On top of a motor's frame, this box protects the supply connections from dust and hosed water, and it must be earthed to both frame and lid. From the centre of the frame's pad, its neighbours are four M5 threads on a 76 mm square, under a 2.5 mm rubber gasket to be squeezed by 10 to 25%; a lid with four M4 screws on a 104 mm square, on 3 mm sponge to be squeezed by 25 to 50%; two M25 x 1.5 cable glands, 30 mm across flats, side by side; a terminal board whose two M4 screws stand 22 mm apart, 14 mm away from the cable side; an M5 screw for the supply's earth core, 38 mm back along the shaft and 19 mm towards the cables; and six leads from below, 22 mm apart in rows 8 mm towards the cables and 36 mm away from them. A lifting eye stands from 56 mm behind the centre, up to 36 mm above the pad, and 20,000 boxes are needed a year.

Two gaskets with different limits, and earth to carry past both: one feature answers all of it. Round bosses 2 mm high stand at the screws, under the floor and on the rim. They meet bare metal and stop the screws, so the rubber goes from 2.5 to 2 mm (20%) and the sponge from 3 to 2 (33%), however hard someone tightens.

Die casting in A380 gives these bosses, 3 mm walls and the floor's openings at once, with 1.5 degrees of draft; only holes and threads are machined. The gland wall is thickened to about 6 mm at the holes, for four turns of M25 thread, and a slide forms its flat seat. The glands are 40 mm apart, which leaves 5 mm between the corners of their nuts.

The rim widens to 115 mm for the lid's screws, but only from 41 mm above the pad, so it passes over the lifting eye. Two slots of 54 x 10 mm let the leads through.

The model, in FreeCAD:

```python
"""Terminal box.

x and y count from the centre of the frame's pad, z from the shaft's axis, 112 mm below the pad.
x runs back along the shaft, and the cables enter from -y.
"""

import FreeCAD as App
import Part
from FreeCAD import Vector
import math

SCREW = {4: (0.7, 4.5, 8, 3.1), 5: (0.8, 5.5, 9.5, 3.7)}  # pitch, clearance hole, pan head across and high
PAD_Z = 112
BOX_W = 98
BOX_CORNER = 11
BOX_WALL = 3
BOX_FLOOR = 4
BOX_TOP = 157
RIM_W = 115
RIM_T = 3.5
GASKET_GAP = 2
BOX_STOP_R = 4.75
LID_STOP_R = 4
BOX_Z = PAD_Z + GASKET_GAP
FLOOR_Z = BOX_Z + BOX_FLOOR
BOX_SCREW_SPAN = 76
LEAD_SLOT = (54, 10)
BOSS_H = 5
BOX_EARTH = (38, -19)
LID_SCREW_SPAN = 104
GLAND_SPAN, GLAND_Y, GLAND_Z, GLAND_D, GLAND_WALL = 40, -51, 135, 25, 6.5  # M25 x 1.5, EN 60423
STUD_PITCH = 22
BOARD_Y = 14  # set back from the glands, to leave room for spreading the supply cable
TAG_REACH = 11


def grid(dx, dy, nx=2, ny=2, x=0, y=0):
    return [(x + (i - (nx - 1) / 2) * dx, y + (j - (ny - 1) / 2) * dy) for j in range(ny) for i in range(nx)]


BOX_SCREWS, LID_SCREWS = grid(BOX_SCREW_SPAN, BOX_SCREW_SPAN), grid(LID_SCREW_SPAN, LID_SCREW_SPAN)
BOARD_SCREWS = grid(STUD_PITCH, 0, 2, 1, y=BOARD_Y)
LEADS = grid(STUD_PITCH, STUD_PITCH + 2 * TAG_REACH, 3, y=BOARD_Y)
GLANDS = [Vector(x, GLAND_Y, GLAND_Z) for x, _ in grid(GLAND_SPAN, 0, 2, 1)]


def rounded_rectangle(w, d, r, x, y, z):
    """A wire round (x, y, z), w along x and d along y."""
    u, v = w / 2 - r, d / 2 - r
    centres = [(x + u, y + v), (x - u, y + v), (x - u, y - v), (x + u, y - v)]
    arcs = [
        Part.makeCircle(r, Vector(cx, cy, z), Vector(0, 0, 1), 90 * i, 90 * (i + 1))
        for i, (cx, cy) in enumerate(centres)
    ]
    edges = []
    for a, b in zip(arcs, arcs[1:] + arcs[:1]):
        edges += [a, Part.makeLine(a.Vertexes[-1].Point, b.Vertexes[0].Point)]
    return Part.Wire(edges)


def drafted_block(w, d, r, z, height, taper, x=0, y=0):
    """A rounded block from z, up or down by height, that narrows by taper degrees a side."""
    grow = -abs(height) * math.tan(math.radians(taper))
    start = rounded_rectangle(w, d, r, x, y, z)
    end = rounded_rectangle(w + 2 * grow, d + 2 * grow, r + grow, x, y, z + height)
    return Part.makeLoft([start, end], True, True)


def cones(places, r1, r2, height, z):
    return [Part.makeCone(r1, r2, height, Vector(x, y, z)) for x, y in places]


def box_room():
    """The inside of the terminal box, round its bosses and its thick gland wall."""
    inner = BOX_W - 2 * BOX_WALL
    front, back = GLAND_Y + GLAND_WALL, inner / 2
    room = drafted_block(
        inner, back - front, BOX_CORNER - BOX_WALL, FLOOR_Z, BOX_TOP - FLOOR_Z, -1.5, y=(front + back) / 2
    )
    room = room.makeFillet(1, [e for e in room.Edges if e.BoundBox.ZMax < FLOOR_Z + 0.1])
    room = room.cut(cones(BOARD_SCREWS + [BOX_EARTH], 5.5, 5, BOSS_H, FLOOR_Z))
    slots = [drafted_block(*LEAD_SLOT, 4, FLOOR_Z, -BOX_FLOOR, 5, x, y) for x, y in LEADS[1::3]]
    return room.fuse(slots).removeSplitter()


def gland_seat():
    flat, under = BOX_W / 2 - BOX_CORNER - 0.5, BOX_TOP - RIM_T
    corners = [(1 - flat, FLOOR_Z), (flat - 1, FLOOR_Z), (flat, under), (-flat, under), (1 - flat, FLOOR_Z)]
    profile = Part.makePolygon([Vector(x, GLAND_Y, z) for x, z in corners])
    seat = Part.Face(profile).extrude(Vector(0, BOX_WALL, 0))
    lower = [e for e in seat.Edges if e.BoundBox.ZMax < FLOOR_Z + 0.1 and e.Length < BOX_WALL + 0.1]
    return seat.makeFillet(6, lower)


machined = True

under = BOX_TOP - RIM_T
box = drafted_block(BOX_W, BOX_W, BOX_CORNER, BOX_Z, under - BOX_Z, -1.5)
rim = drafted_block(RIM_W, RIM_W, (RIM_W - LID_SCREW_SPAN) / 2, BOX_TOP, -RIM_T, 2.5)
box = box.fuse(rim).removeSplitter()

# the corner between the walls and the underside of the rim
joint = [
    e
    for e in box.Edges
    if e.BoundBox.ZMin > under - 0.1
    and e.BoundBox.ZMax < under + 0.1
    and max(abs(e.CenterOfMass.x), abs(e.CenterOfMass.y)) < LID_SCREW_SPAN / 2
]
box = box.makeFillet(0.8, joint)

stops = cones(LID_SCREWS, LID_STOP_R, 4.5, 2.5, under - 2.5)
stops += cones(LID_SCREWS, LID_STOP_R, LID_STOP_R - 0.1, GASKET_GAP, BOX_TOP)
stops += cones(BOX_SCREWS, BOX_STOP_R - 0.1, BOX_STOP_R, GASKET_GAP, PAD_Z)
box = box.fuse(stops + [gland_seat()]).removeSplitter()
box = box.cut(box_room())
if machined:
    holes = [Part.makeCylinder(GLAND_D / 2, GLAND_WALL + 1, p, Vector(0, 1, 0)) for p in GLANDS]
    through = BOX_TOP + GASKET_GAP - PAD_Z + 2
    for places, d in ((BOX_SCREWS, SCREW[5][1]), (BOARD_SCREWS + LID_SCREWS, 4), ([BOX_EARTH], 5)):
        holes += [Part.makeCylinder(d / 2, through, Vector(x, y, PAD_Z - 1)) for x, y in places]
    box = box.cut(holes)

result = box.removeSplitter()
Part.show(result)
```
